The lid closes a mower's electronics box and is also the platform for what stands on top. Positions are in mm: x astern of the wheel axle, y from the centreline.

Box: its mouth runs from x −74 to 54, with flanges out to −96 and 76, and is 480 long across the machine. M4 threads are at x −86 and 66, y ±72 and ±216. The seal is soft foam.

On top:
- two rubber cover mounts at x −101 and 113 on the centreline, each on M4 studs at y ±24, each pulled up with 100 N when the cover comes off
- a control panel on M4 threads at x −45 and 35, y ±62
- an antenna with a 16 mm stem at (−10, 180)
- M16 cable glands at (20, 0), (−42, −30) and (−40, 110).

Below hangs a computer on four M3 points, 94 × 48 apart, centred at (−10, −160).

Rain falls on it. 600 a year.

Everything here lies in one plane, so the lid is a flat plate: 3 mm 5052 aluminium, laser-cut, with no folds. It measures 172 × 480 mm and ends flush with the box flanges.

Both cover mounts stand beyond the flanges. Rather than add brackets, I let the plate grow a tongue 72 mm wide at each side, reaching x −130 and 142. The rear mount is the worse case, 37 mm past the flange. A pull of 100 N gives 100 × 37 / 108 mm³ = 34 MPa, which this alloy carries easily.

Eight screw holes in two rows press the foam, 144 mm apart along each row.

Threads for the panel, the mounts' studs and the computer's stand-offs are pressed into the plate, in seats of 6.4, 4 and 4.2 mm that are drilled to size after the laser cutting. Gland and antenna holes are 16.2 mm. All outline corners have 6 mm radii, which spares hands and wiring.

CAD program (FreeCAD, mm):

```python
"""Box lid. Its two tongues carry the two cover mounts."""

import FreeCAD as App
import Part
from FreeCAD import Vector

PAD_X = -101
DIMPLE_X = 113
SHEET = 3
PLATE = 5
BOX_X, BOX_Z, BOX_HALF, BOX_FLANGE = (-74, 54), (96, 196), 235, 22
FOAM_SET = 4
LID_Z = BOX_Z[1] + FOAM_SET
LID_SCREWS = [(x, y) for x in (BOX_X[0] - 12, BOX_X[1] + 12) for y in (-216, -72, 72, 216)]
TONGUE_X, TONGUE_HALF = (-130, 142), 36
RAIL_Y = BOX_HALF + PLATE  # inner face
MOUNT_BOLT = 24
CONSOLE_SCREWS = [(x, y) for x in (-45, 35) for y in (-62, 62)]
COMPUTER_AT = (-10, -160)
COMPUTER_HOLES = [(x, y) for x in (-47, 47) for y in (-24, 24)]
ANTENNA_AT = (-10, 180)
LID_GLANDS = {"console": (20, 0, 16), "switch": (-42, -30, 16), "rear sensors": (-40, 110, 16)}
CLEAR = {3: 3.4, 4: 4.5, 5: 5.5, 6: 6.6}
BLIND = {4: (6.4, 8, 5.2, 11.2, 5.7), 6: (8.7, 11, 7.8, 14.3, 6.4)}  # closed clinch nuts: shank, head, barrel, length, end of the thread
STANDOFF_D, CLINCH_STUD_D = 4.2, 4  # holes for self-clinching stand-offs M3 and studs M4


def bores(d, places, length):
    """Cutters for holes along z of each place, reaching length / 2 to each side."""
    return [Part.makeCylinder(d / 2, length, Vector(x, y, z - length / 2)) for x, y, z in places]


def mount_bolts(x, y):
    return [(x, y - MOUNT_BOLT), (x, y + MOUNT_BOLT)]


MOUNTS = [(PAD_X, 0), (DIMPLE_X, 0)]
LID_STANDOFFS = [(COMPUTER_AT[0] + x, COMPUTER_AT[1] + y) for x, y in COMPUTER_HOLES]
LID_SPAN = (BOX_X[0] - BOX_FLANGE, BOX_X[1] + BOX_FLANGE)

plate = Part.makeBox(LID_SPAN[1] - LID_SPAN[0], 2 * RAIL_Y, SHEET, Vector(LID_SPAN[0], -RAIL_Y, LID_Z))
tongues = Part.makeBox(TONGUE_X[1] - TONGUE_X[0], 2 * TONGUE_HALF, SHEET, Vector(TONGUE_X[0], -TONGUE_HALF, LID_Z))
part = plate.fuse(tongues).removeSplitter()
part = part.makeFillet(6, [e for e in part.Edges if e.BoundBox.ZLength > SHEET / 2])

holes = [(CLEAR[4], LID_SCREWS), (BLIND[4][0], CONSOLE_SCREWS), (CLINCH_STUD_D, mount_bolts(*MOUNTS[0]) + mount_bolts(*MOUNTS[1])), (STANDOFF_D, LID_STANDOFFS),
         (16.2, [ANTENNA_AT]), *((size + 0.2, [(x, y)]) for x, y, size in LID_GLANDS.values())]
part = part.cut([cutter for d, places in holes for cutter in bores(d, [(*p, LID_Z) for p in places], 10)])

result = part
Part.show(result)
```
